Job: to connect a cooling-water hose to the thin round shell of a still condenser. There are two on each condenser, 2,000 a year.

Distances are from the shell's axis, outward along the port.
- The hose adapter has a G1/2 male thread 14 mm long, sealed with tape in the thread and tightened by spanner.
- The shell is 304 tube, 101.6 mm outside with a 2 mm wall. It has a 30 mm hole with a spot face, 31.4 mm across, at 49.3 mm. This leaves a flat only at the hole's two ends along the shell; at its two sides the round shell lies lower, down to 48.3 mm.
- The nearest condenser tube inside has its surface at 40 mm; water must pass freely between.
- Keep at least 12 mm of clear bore.
- The joint to the shell is permanent, watertight and takes the spanner's torque.
- Water at 6.9 bar, proved at 10.4 bar.

The shell's 2 mm wall holds barely one pitch of G1/2, so the thread needs a body of its own. I turn it from heavy 304 tube, then drill, tap and part it off in one chucking.

The tap goes 21 mm deep. Three pitches of lead take 5.4 mm, which leaves full thread down to 15.5 mm for the 14 mm adapter. With the mouth at 72 mm, the thread ends at 51 mm, just outside the shell. The 19.05 mm core runs right through, and a 90 degree countersink starts the adapter.

The body is 24 mm across, 1.5 mm of wall over the thread. At the foot it flares to 31 mm on a 7 mm radius: torque shear in a weld falls with the square of its diameter, so this takes off 40%.

A 29.8 mm pilot, 2 mm long, centres the socket in the hole while the shoulder sits on the flats at its two ends. At the two sides the shoulder stands up to 0.9 mm clear of the shell, and the weld must fill that gap, with the pilot behind it. It ends at 47.3 mm, 7.3 mm clear of the tube.

CAD program (OpenSCAD, mm):

```openscad
// Water socket. Along +z from the shell's axis.

$fn = 96;

EDGE = 0.3;  // broken edges
SHELL_D = 101.6;
PORT_D = 30;
SEAT_DEPTH = 1.5;
SOCKET_D = 24;
SOCKET_REACH = 72;  // shell axis to mouth
THREAD_D = 20.96;
TAP_DEPTH = 21;  // less the tap's lead of 3 pitches, 15.5 of full thread for a 14 long male end
CORE_D = 19.05;  // 3/4 inch tap drill
MOUTH_D = 21.6;
FOOT_D = 31;
FOOT_R = 7;
FOOT_LAND = 1;
PILOT_D = PORT_D - 0.2;
PILOT_L = 2;
SEAT_Z = SHELL_D / 2 - SEAT_DEPTH;
PILOT_Z = SEAT_Z - PILOT_L;
FOOT_Z = SEAT_Z + FOOT_LAND;
FLARE_Z = FOOT_Z + sqrt(pow(FOOT_R, 2) - pow(FOOT_R - (FOOT_D - SOCKET_D) / 2, 2));
FLARE_ANGLE = acos(1 - (FOOT_D - SOCKET_D) / 2 / FOOT_R);
FLARE_STEPS = 24;
EPS = 0.01;

module body() {
    rotate_extrude()
        polygon(concat(
            [
                [0, SOCKET_REACH],
                [SOCKET_D / 2 - EDGE, SOCKET_REACH],
                [SOCKET_D / 2, SOCKET_REACH - EDGE]
            ],
            [
                for (i = [0 : FLARE_STEPS])
                    let (a = FLARE_ANGLE * i / FLARE_STEPS)
                    [SOCKET_D / 2 + FOOT_R * (1 - cos(a)), FLARE_Z - FOOT_R * sin(a)]
            ],
            [
                [FOOT_D / 2, SEAT_Z],
                [PILOT_D / 2, SEAT_Z],
                [PILOT_D / 2, PILOT_Z],
                [0, PILOT_Z]
            ]
        ));
}

module socket() {
    difference() {
        body();
        // core
        translate([0, 0, PILOT_Z - EPS])
            cylinder(d = CORE_D, h = SOCKET_REACH - PILOT_Z + 2 * EPS);
        // thread
        translate([0, 0, SOCKET_REACH - TAP_DEPTH])
            cylinder(d = THREAD_D, h = TAP_DEPTH + EPS);
        // 90 degree countersink at the mouth
        translate([0, 0, SOCKET_REACH - MOUTH_D / 2])
            cylinder(r1 = 0, r2 = MOUTH_D / 2 + EPS, h = MOUTH_D / 2 + EPS);
    }
}

socket();
```
